Under the plastic hub of a small quadcopter's frame, a plate has to take the heads of the four M2 screws that hold the electronics stack. The screws stand 18.0 mm from the centre on the x and y axes, and their heads are 3.8 mm across. Motor wires pass up beside the plate in four bundles, centred near (±12.5, ±6), and must not be pinched. In a collision the stack, about 15 g, is stopped from 3 m/s within 10 mm, which pulls with some 7 N. Output is 5,000 a year.

Screw heads that bear straight on a plastic hub would load four small spots; a stiff sheet ties them together. I use phenolic laminate 1 mm thick, drilled and routed, since the part is flat and its outline needs no mould.

Four ears reach out to the screws, each with a 2.2 mm hole. The two on the x axis are 6 mm wide, which supports the 3.8 mm heads all round. The other two grow out of the tapering ends of the body.

The body is only 21 mm wide. Its edge at x = 10.5 mm therefore stays inside the wire bundles, which pass in the open corners beside the x ears.

Four three-cornered windows lighten the two tapering ends and leave a strip 4.8 mm wide down the middle of each. All inner corners are rounded, so a small router bit can cut them. There are also two 1.6 mm holes on the y axis.

The part in CadQuery (millimetres):

```python
"""Centre plate."""

import math
import cadquery as cq

STACK = 25.5  # standard whoop board mount: 25.5 square, M2
STACK_R = STACK / math.sqrt(2)
M2_CLEAR = 2.2
PLATE_T, PLATE_W, PLATE_L = 1, 21, 29
PLATE_EAR_D, PLATE_R = 6, 1.5
PLATE_WINDOW = ((2.4, 9.5), (8.6, 9.5), (2.4, 16.5))
PLATE_WINDOW_R, PLATE_HOLE_Y, PLATE_HOLE_D = 0.8, 13.8, 1.6


def polar(radius, angle):
    return radius * math.cos(math.radians(angle)), radius * math.sin(math.radians(angle))


STACK_HOLES = [polar(STACK_R, a) for a in (0, 90, 180, 270)]


def reach(edge):
    """Distance of an upright edge from the centre, along x or y."""
    return max(abs(edge.Center().x), abs(edge.Center().y))


x, y, ear, tip = PLATE_W / 2, PLATE_L / 2, PLATE_EAR_D / 2, STACK_R + PLATE_EAR_D / 2
quarter = [(tip, ear), (x, ear), (x, y - 2), (ear - 0.8, tip)]
half = quarter + [(-a, b) for a, b in quarter[::-1]]

windows = (
    cq.Workplane("XY")
    .polyline(PLATE_WINDOW)
    .close()
    .extrude(PLATE_T)
    .edges("|Z")
    .fillet(PLATE_WINDOW_R)
    .mirror("YZ", union=True)
    .mirror("XZ", union=True)
)

plate = (
    cq.Workplane("XY")
    .polyline(half + [(-a, -b) for a, b in half])
    .close()
    .extrude(PLATE_T)
    .edges("|Z")
    .filter(lambda e: reach(e) < STACK_R)
    .fillet(PLATE_R)
    .edges("|Z")
    .filter(lambda e: reach(e) > STACK_R)  # ear tips
    .fillet(ear - 0.1)
    .cut(windows)
    .faces(">Z")
    .workplane(origin=(0, 0, 0))
    .pushPoints(STACK_HOLES)
    .hole(M2_CLEAR)
    .faces(">Z")
    .workplane(origin=(0, 0, 0))
    .pushPoints([(0, PLATE_HOLE_Y), (0, -PLATE_HOLE_Y)])
    .hole(PLATE_HOLE_D)
)

result = plate
```
